Our spring struts need a piece that joins the lower end fitting to the sliding rod and is also the last solid stop. Two struts a module make 600 a year.

Zero is the top of the lower fitting's spigot. An M10 × 1 stud, 12.5 mm long, rises from there. The rod's shoulder has to sit at 26 mm, and an equal stud points down from it. At full stroke a steel gland, 27 mm across with a 16 mm hole, comes down to that same height. A coil spring with a 32 mm inside diameter surrounds it all and mustn't rub.

With the wheel hanging, the joint is pulled with about 800 N. The gland touches only when a strut carries more than 2.8 kN. The fitter must be able to hold the piece while tightening. It works in the open near a dusty, sometimes damp floor.

Both studs share one M10 × 1 thread cut right through a 26 mm long collar. Together they fill 25 mm, so they never meet and each shoulder pulls up tight.

The outside is 28 mm. That backs the whole of the gland's 27 mm flange and leaves 2 mm to the spring all round. When the stop first touches, 2.8 kN spreads over about 320 mm², or 9 MPa.

A paint or plating would chip where the gland lands, so the collar is stainless 303, passivated. It turns well and parts off from bar. A round collar gives a spanner no grip, so it has a 4 mm hole, 6 deep, at mid height for a tommy bar. The hole stops short of the thread.

The model, in build123d:

```python
"""Stop collar."""

from build123d import *

LEAD = 0.5  # lead-in chamfer
STRUT_L = 139
STROKE = 24
EYE_SEAT = 14
SPIGOT_H = 5
SLEEVE_END = 66
COLLAR_D = 28
GLAND_FLANGE = 4
TOMMY_D, TOMMY_DEPTH = 4, 6  # for a bar that holds the collar
COLLAR_TOP = STRUT_L - SLEEVE_END - GLAND_FLANGE - STROKE
COLLAR_H = COLLAR_TOP - EYE_SEAT - SPIGOT_H


def section(*corners):
    """Half section of a round piece. A corner is (diameter, z), with a chamfer as third size, or a fillet if that is negative."""
    with BuildSketch() as half:
        with BuildLine():
            Polyline(*[(c[0] / 2, c[1]) for c in corners], close=True)
        make_face()
        for d, z, edge in (c for c in corners if len(c) == 3):
            corner = half.vertices().sort_by_distance((d / 2, z, 0))[0]
            chamfer(corner, edge) if edge > 0 else fillet(corner, -edge)
    return half.sketch.moved(Plane.XZ.location)


def drilled(d, depth):
    """A blind hole down from z = 0, with the drill's point."""
    return Solid.revolve(section((0, 0), (d, 0), (d, -depth), (0, -depth - 0.18 * d)).face(), 360, Axis.Z)


with BuildPart() as collar:
    revolve(section((10, 0), (COLLAR_D, 0, LEAD), (COLLAR_D, COLLAR_H, LEAD), (10, COLLAR_H)), Axis.Z)
    with Locations(Location((0, COLLAR_D / 2, COLLAR_H / 2), (-90, 0, 0))):
        add(drilled(TOMMY_D, TOMMY_DEPTH), mode=Mode.SUBTRACT)

result = collar.part
```
